- Anchors a steel gear pin in the moulded nylon deck of a servo.
- Datum: the deck's upper face; heights in mm.
- Deck: blind seat 4.0 in diameter, ±0.04, and 1.45 deep; its mouth widens to 4.2 over the top 0.2.
- Pin: 1.99 diameter, must stay fixed, lower end at −1.4.
- A gear turns on the pin at up to 3,500 rpm. The end of its 3.5 stub rests on the bush at 0.3, and its wheel spins just above, at 0.4.
- Side load from the pin: about 90 N when the servo stalls, in either direction.
- Grease and vibration; 20,000 a year.

Pressed straight into nylon, a 2 mm pin would put its 90 N on less than 3 mm² and work loose. A bush of twice the diameter, bearing on the 1.0 mm between its chamfer and the seat's widened mouth, brings that pressure down to about 22 MPa.

It is turned from brass in one holding, so bore and seat share an axis. The seat is 1.4 mm long, with a straight knurl to bite into the nylon. The largest moulded hole is 4.04 mm, and a seat of that size would have no grip in it. The knurl therefore measures 4.12 mm over its crests, which gives 0.08 to 0.16 mm of grip across the hole's spread. A 0.2 mm chamfer starts it.

The bore is 1.98 mm, a light press of 0.01 mm on the pin.

A flange 5 mm across and 0.3 mm thick stops the bush at the deck. It also gives the gear's stub a brass face to run on instead of plastic. Being only 0.3 mm thick, it stays 0.1 mm clear of the spinning wheel.

The part in build123d (millimetres):

```python
"""Deck bush."""

import math
from build123d import *

PIN_BORE = 2
PIN_PLAY = 0.01
PIN_D = PIN_BORE - PIN_PLAY
LIGHT_PRESS = 0.01
KNURL_PRESS = 0.12  # grips in the largest moulded seat too
BREAK = 0.1
BUSH_SEAT_D = 4
BUSH_L = 1.4
BUSH_FLANGE_D = 5
BUSH_FLANGE_T = 0.3
DECK_BUSH_BORE = PIN_D - LIGHT_PRESS
RELIEF = 0.2
ON_BASE = (Align.CENTER, Align.CENTER, Align.MIN)
HANGING = (Align.CENTER, Align.CENTER, Align.MAX)


def round_edges(builder, d):
    return builder.edges().filter_by(GeomType.CIRCLE).filter_by(lambda e: e.is_closed and math.isclose(e.radius, d / 2))


bore = DECK_BUSH_BORE

# the seat carries a straight knurl and is drawn plain, at the size over its crests
with BuildPart() as bush:
    Cylinder((BUSH_SEAT_D + KNURL_PRESS) / 2, BUSH_L, align=HANGING)
    chamfer(bush.edges().sort_by(Axis.Z)[0], RELIEF)
    Cylinder(BUSH_FLANGE_D / 2, BUSH_FLANGE_T, align=ON_BASE)
    Hole(bore / 2)
    chamfer(round_edges(bush, bore), BREAK)

result = bush.part
```
